A wire pushed into a small terminal must be gripped at once and let go when a button is pressed. Datum: x from the metal face that backs the spring, y up from the copper floor, z from the wire's middle.

- Backing tab: flat from y 1.5 to 5.2 and z -1.8 to 0.75, then curving into a side plate at z 1.5. Its lower edge can hold the spring down.
- Contact face: x 9.1. The wire comes down along y, 0.14 to 4 mm².
- Post: 1.65 mm, at x 1.7, y 9.25.
- Button nose: radius 0.4 mm, rests at x 4.8, y 7.1 and moves down 2.4 mm. The spring must lift it again.
- Room: y up to 11.4, z -2.1 to 2.5; beside the wire only z -1.55 to 1.5.
- Pull on the wire: 50 N.
- -40 to 105 °C, no retightening.
- Quantity: 7.2 million a year.

The grip must tighten when the wire is pulled, so the clamping leg, once fitted, slopes 37° downwards to the contact face. An upward pull swings its edge further into the wire.

The spring is a single strip of 301 stainless, 0.3 mm thick, stamped and formed on a multi-slide and then stress relieved. It is ordered extra hard, since the loop has only 1.4 mm inside radius and bends close to yield. Set has to be tested.

The width follows the work. The loop, which bends most, is 4.1 mm wide. The leg is 2.8 mm, to pass between the walls beside the wire. The heel is 1.4 mm, so its edge at z 0.7 stays on the flat of the tab. Below it a 3.4 mm T hooks under the tab, with one arm only, where the tab curves towards the side plate. A 50 N pull adds at most 50 / (1.4 x 0.3) = 119 MPa of tension to the heel. As that arm reaches 1.7 mm from the middle, the pull also bends the heel sideways, by at most 50 x 1.7 / (0.3 x 1.4² / 6) = 867 MPa. Together that is 986 MPa. Of the strip's tensile strength of 1900 MPa this leaves 914 MPa for the bending that grips the wire, which the heel shares with the loop. As the loop bends close to yield, that may be too little: the 50 N pull has to be tested with the thickest wire, and the heel checked for set and cracks.

Between loop and leg a shelf, at 15° once fitted, lies under the button's nose and lifts it back.

The program draws the spring free, opened by 5° from its fitted shape: the loop is bent 161° instead of 166°, with neck, shelf and leg turned up as one, so that the free leg slopes 32°. Its edge then reaches 0.4 mm beyond the contact face, and the spring is squeezed into the bar. Made to the fitted shape, its edge just touching that face, it would have no preload: the button would be left loose and a thin wire would get much less grip.

CAD program (CadQuery, mm):

```python
"""Clamp spring, drawn free. The tab's face is at x 9.3, the copper floor at y 0.9, the wire's middle at z 0."""

from math import cos, radians, sin
import cadquery as cq

POST_U = 11
POST_V = 10.15
BAR_T = 0.9
CONTACT_U = 18.4
TAB_LOW, TAB_HIGH = 2.4, 6.1
SPRING_T, SPRING_R, KNEE_R, LOOP_ANGLE, NECK_L = 0.3, 1.4, 1.2, 166, 2
LOOP_V = POST_V + 0.3  # the loop stands high on its post, so that the heel shares the bending
SHELF_L, SHELF_SLOPE, LEG_SLOPE = 1.7, 15, 37  # the shelf is flat enough to lift the pusher from the end of its stroke
LOOP_W, LEG_W, HEEL_W, TAPER_L = 4.1, 2.8, 1.4, 0.8  # widest where it bends most; the heel lies on the flat of the bar's tab
ANCHOR_W, ANCHOR_TOP, HEEL_TOP = 3.4, TAB_LOW - 0.1, TAB_HIGH + 0.2  # a T at the heel's end hooks under that tab
PRELOAD = 5  # degrees that the leg stands wider when free; the angles above are as fitted
LOOP_R, BULGE_R, NECK_SLOPE = SPRING_R + SPRING_T, KNEE_R + SPRING_T, LOOP_ANGLE - 90
BULGE_R = KNEE_R + SPRING_T
HEEL_U = POST_U - LOOP_R


def sloped(x, y, slope):
    """The vector (x, y), turned down by slope."""
    a = radians(slope)
    return cq.Vector(x * cos(a) + y * sin(a), y * cos(a) - x * sin(a))


LOOP = cq.Vector(POST_U, LOOP_V)
NECK = LOOP + sloped(0, LOOP_R, NECK_SLOPE)
KNEE = NECK + sloped(NECK_L, KNEE_R, NECK_SLOPE) - sloped(0, KNEE_R, SHELF_SLOPE)
BULGE = KNEE + sloped(SHELF_L, -BULGE_R, SHELF_SLOPE) + sloped(0, BULGE_R, LEG_SLOPE)
LEG_L = (CONTACT_U - BULGE.x) / cos(radians(LEG_SLOPE))

# The free shape: the loop is bent less by the preload, which turns neck, shelf and leg up as one
NECK, KNEE, BULGE = [LOOP + sloped(p.x - LOOP.x, p.y - LOOP.y, -PRELOAD) for p in (NECK, KNEE, BULGE)]
NECK_SLOPE, SHELF_SLOPE, LEG_SLOPE = [slope - PRELOAD for slope in (NECK_SLOPE, SHELF_SLOPE, LEG_SLOPE)]


def straight(start, length, slope, depth=0):
    """The ends (x, y) of a straight stretch, at a depth below the spring's upper face."""
    ends = (start + sloped(x, -depth, slope) for x in (0, length))
    return [(p.x, p.y) for p in ends]


def outline(*corners):
    """A face through corners (x, y) or (x, y, radius)."""
    points = [c[:2] for c in corners]
    face = cq.Sketch().polygon([*points, points[0]])
    for x, y, radius in (c for c in corners if len(c) == 3):
        face = face.vertices(cq.selectors.NearestToPointSelector((x, y, 0))).fillet(radius).reset()
    return face


LEG_REACH = 10
HEEL_TRIM = [(ANCHOR_W / 2, BAR_T), (LOOP_W, BAR_T), (LOOP_W, LOOP_V), (LOOP_W / 2, LOOP_V), (HEEL_W / 2, HEEL_TOP),
             (HEEL_W / 2, ANCHOR_TOP, 0.2), (ANCHOR_W / 2, ANCHOR_TOP)]
LEG_TRIM = [(LOOP_W / 2, 0), (LOOP_W, 0), (LOOP_W, LEG_REACH), (LEG_W / 2, LEG_REACH), (LEG_W / 2, TAPER_L, 1)]

# holding leg, loop, neck, knee, shelf, bulge and clamping leg
STRETCHES = [(cq.Vector(HEEL_U, BAR_T), LOOP_V - BAR_T, -90), (NECK, NECK_L, NECK_SLOPE),
             (KNEE, SHELF_L, SHELF_SLOPE), (BULGE, LEG_L, LEG_SLOPE)]
heel, neck, shelf, leg = [straight(*s) for s in STRETCHES]
heel_in, neck_in, shelf_in, leg_in = [straight(*s, depth=SPRING_T) for s in STRETCHES]

spring = (
    cq.Workplane("XY")
    .moveTo(*heel[0]).lineTo(*heel[1])
    .tangentArcPoint(neck[0], relative=False).lineTo(*neck[1])
    .tangentArcPoint(shelf[0], relative=False).lineTo(*shelf[1])
    .tangentArcPoint(leg[0], relative=False).lineTo(*leg[1])
    .lineTo(*leg_in[1]).lineTo(*leg_in[0])
    .tangentArcPoint(shelf_in[1], relative=False).lineTo(*shelf_in[0])
    .tangentArcPoint(neck_in[1], relative=False).lineTo(*neck_in[0])
    .tangentArcPoint(heel_in[1], relative=False).lineTo(*heel_in[0])
    .close()
    .extrude(LOOP_W / 2, both=True)
)

# the heel's edges
heel_trim = cq.Workplane("ZY", origin=(HEEL_U, 0, 0)).placeSketch(outline(*HEEL_TRIM)).extrude(1, both=True)
spring = spring.cut(heel_trim).cut(heel_trim.mirror("XY"))

# the leg's edges
leg_plane = cq.Plane(origin=LOOP, xDir=(0, 0, 1), normal=NECK - LOOP)
leg_trim = cq.Workplane(leg_plane).placeSketch(outline(*LEG_TRIM)).extrude(LEG_REACH)
spring = spring.cut(leg_trim).cut(leg_trim.mirror("XY"))

result = spring
```
